The robot's tool swings on a pinion between the two cheeks of a fork. Please design the fixed pin it turns on.

Datum: the fork's middle, with + to the right. The pinion is 24 mm wide and has a 6001 bearing (12 mm bore, 8 mm wide) flush in each end, with a spacer between the inner rings. The cheeks start at ±15 and end at ±29. The right cheek has a 16 mm bore, widened to 19 mm over its outermost 4 mm. The left cheek holds a pressed-in bush: its inner face is at −12 against the bearing, its 12 mm bore ends at −24, and an M6 × 16 screw comes through it from outside, head seated at −27. The inner rings must be clamped tight, but the aluminium fork must not be squeezed. Rack and load together press on the pin with about 1.55 kN. It comes out for bearing changes. 300 a year.

Clamp the rings, not the fork: that decides the shape. The pin is stepped. Its 15.97 mm body slides in the right cheek's 16 mm bore, and a shoulder at +12 presses on the right inner ring. The screw draws the pin to the left, so rings and spacer are clamped between that shoulder and the bush, and the right cheek feels none of it.

The thin part is 11.98 mm, an easy slide through the bearings and into the bush. It ends at −23, 1 mm before the bottom of the bush's bore, so the screw always clamps before the pin bottoms. The M6 thread is 18 mm deep, of which the screw uses 12.

Each bearing passes on about 775 N, 7 mm from the nearer cheek. That is 5.4 N m on a 12 mm section with a 6 mm hole, or about 34 MPa, low for C45.

It is turned from bar, tapped and parted off. The body's end is faced in a second chucking and lies flush with the cheek. Blackened, since plating would upset the sliding fits.

The part in CadQuery (millimetres):

```python
"""Wrist axle."""

import cadquery as cq

LEAD_IN = 0.5
PIN_THREAD = 18
WRIST_W = 58
C_WIDTH = 24
AXLE_BEARING = (12, 28, 8)
AXLE_BODY = 16
AXLE_WELL = (19, 4)


def axle_profile():
    """The body slides in the right cheek, so the screw that clamps the inner rings cannot draw the fork together; z = 0 is the fork's middle."""
    r, body, c = (AXLE_BEARING[0] - 0.02) / 2, (AXLE_BODY - 0.03) / 2, LEAD_IN
    top, shoulder, end = WRIST_W / 2, C_WIDTH / 2, AXLE_WELL[1] + 2 - WRIST_W / 2
    return [(0, top), (body - c, top), (body, top - c), (body, shoulder + c), (body - c, shoulder), (r, shoulder), (r, end + c), (r - c, end), (0, end)]


axle = (
    cq.Workplane("XZ")
    .polyline(axle_profile())
    .close()
    .revolve(360, (0, 0, 0), (0, 1, 0))
    .faces("<Z")
    .workplane(origin=(0, 0, 0))
    .hole(6, PIN_THREAD)
)

result = axle
```
